This plate holds the glass and lights at the front of an underwater camera: 10 m of water outside, up to 0.5 bar of gas inside, 150 a year.

Datum is the centre of the housing's rim, z forward. The rim is 61 wide and 72 high, with a lobe top and bottom to 85, and carries its own O-ring near its edge. Four M2.5 screws at (±23.7, ±12.3) lie inside that ring and come through from a bezel in front. The bezel also holds the panes by their edges.

Panes: one 42 x 3 in the middle, where the lens needs 34 clear, and four 16 x 3 over LEDs at (±17.75, ±24.75). Each LED has a 10 mm lens, 11 long, glued in flush with the pane's seat; its foot should stay 0.3 to 0.5 off the LED board at z -3.9. Two lasers with 6 mm bodies are glued in at (0, ±31).

Water should close the joints, not open them, so every pane lies on an O-ring in the plate's front. At 10 m the water presses the middle pane on with about 58 N even against the full gas pressure. That alone doesn't squeeze the ring: a 1.5 mm cord of 70 Shore rubber, flattened by about a fifth, pushes back with roughly 1 N per mm, or 120 N round its 121 mm. So the bezel has to hold the pane down at every depth, and hardest out of the water, where the gas adds its own 58 N: about 180 N in all.

The thickness follows from the LED lenses: 11 long, less 3.9, plus 0.4 of air, gives 7.5.

The middle pane gets a 1.5 mm cord on a 38.5 circle, between the 34 opening and the glass's edge. The LED panes get a 1 mm cord on a 14 circle. That leaves 2.4 mm of metal between neighbouring grooves. The screws pass inside the housing's seal, so each hole has a small recess at the back for its own O-ring.

All these seats need flat, smooth floors in true position, so I mill the plate from 6061-T6. Black anodising keeps stray LED light down.

CAD program (FreeCAD, mm):

```python
"""Window plate. Its back lies on z = 0. Each pane lies on an O-ring in its front, so that the water presses it onto its seat."""

import math
import FreeCAD as App
import Part
from FreeCAD import Vector

FACE_T = 12
FACE_HALF = 30.5
FACE_TOP = 36
LOBE_HALF = 12.5
LOBE_TIP = 44.2
BEZEL_T = 4.5
WINDOW_T, LENS_WAY, LED_LENS_D, SCREW_RING = FACE_T - BEZEL_T, 34, 10, 4  # the window plate, its openings and the O-rings round its screws
LEDS = [(x, z) for x in (-17.75, 17.75) for z in (-24.75, 24.75)]
FACE_SCREWS = [(x, z) for x in (-23.7, 23.7) for z in (-12.3, 12.3)]
LASER_Z = 31
LASER_D = 6
CLEAR = {2: 2.4, 2.5: 2.9, 3: 3.4, 4: 4.5, 5: 5.5, 6: 6.6}
GROOVE = {1: (1.4, 0.75), 1.5: (2.2, 1.15), 2: (2.7, 1.5)}  # O-ring cord: width and depth of its groove


def outline(*corners):
    """A face through the corners (u, v, radius)."""
    points, runs = [Vector(u, v, 0) for u, v, r in corners], []
    for k, (u, v, r) in enumerate(corners):
        here = points[k]
        back, on = (points[k - 1] - here).normalize(), (points[(k + 1) % len(points)] - here).normalize()
        half = back.getAngle(on) / 2
        runs.append([here + back * (r / math.tan(half)), here + (back + on).normalize() * (r / math.sin(half) - r), here + on * (r / math.tan(half))])
    edges = []
    for run, following in zip(runs, runs[1:] + runs[:1]):
        edges.append(Part.Arc(*run).toShape())
        edges.append(Part.LineSegment(run[-1], following[0]).toShape())
    return Part.Face(Part.Wire(edges))


def mirrored(*corners):
    """An outline from its right half."""
    return outline(*corners, *[(-c[0], *c[1:]) for c in corners[::-1] if c[0]])


def hole(d, depth, x, y):
    return Part.makeCylinder(d / 2, depth, Vector(x, y, 0))


def face_outline():
    upper = [(FACE_HALF, FACE_TOP, 10), (LOBE_HALF, FACE_TOP, 10), (0, LOBE_TIP, 8)]
    return mirrored(*[(u, -v, r) for u, v, r in upper[::-1]], *upper)


SEAL_LINES = {"lens": (38.5, 1.5), "lamp": (14, 1)}  # centre line and cord of each O-ring


def seal_groove(x, y, which):
    """The room of an O-ring's groove in the front, centred on its line."""
    d, cord = SEAL_LINES[which]
    width, depth = GROOVE[cord]
    base = Vector(x, y, WINDOW_T - depth)
    return Part.makeCylinder((d + width) / 2, depth, base).cut(Part.makeCylinder((d - width) / 2, depth, base))


LASERS = [(0, s * LASER_Z) for s in (-1, 1)]

plate = face_outline().extrude(Vector(0, 0, WINDOW_T))
for way, which, places in ((LENS_WAY, "lens", [(0, 0)]), (LED_LENS_D + 0.1, "lamp", LEDS)):
    for x, y in places:
        plate = plate.cut(hole(way, WINDOW_T, x, y))
        plate = plate.cut(seal_groove(x, y, which))
for x, y in LASERS:
    plate = plate.cut(hole(LASER_D + 0.1, WINDOW_T, x, y))
for x, y in FACE_SCREWS:
    plate = plate.cut(hole(CLEAR[2.5], WINDOW_T, x, y))
    plate = plate.cut(hole(SCREW_RING + 1.2, GROOVE[1][1], x, y))

result = plate
Part.show(result)
```
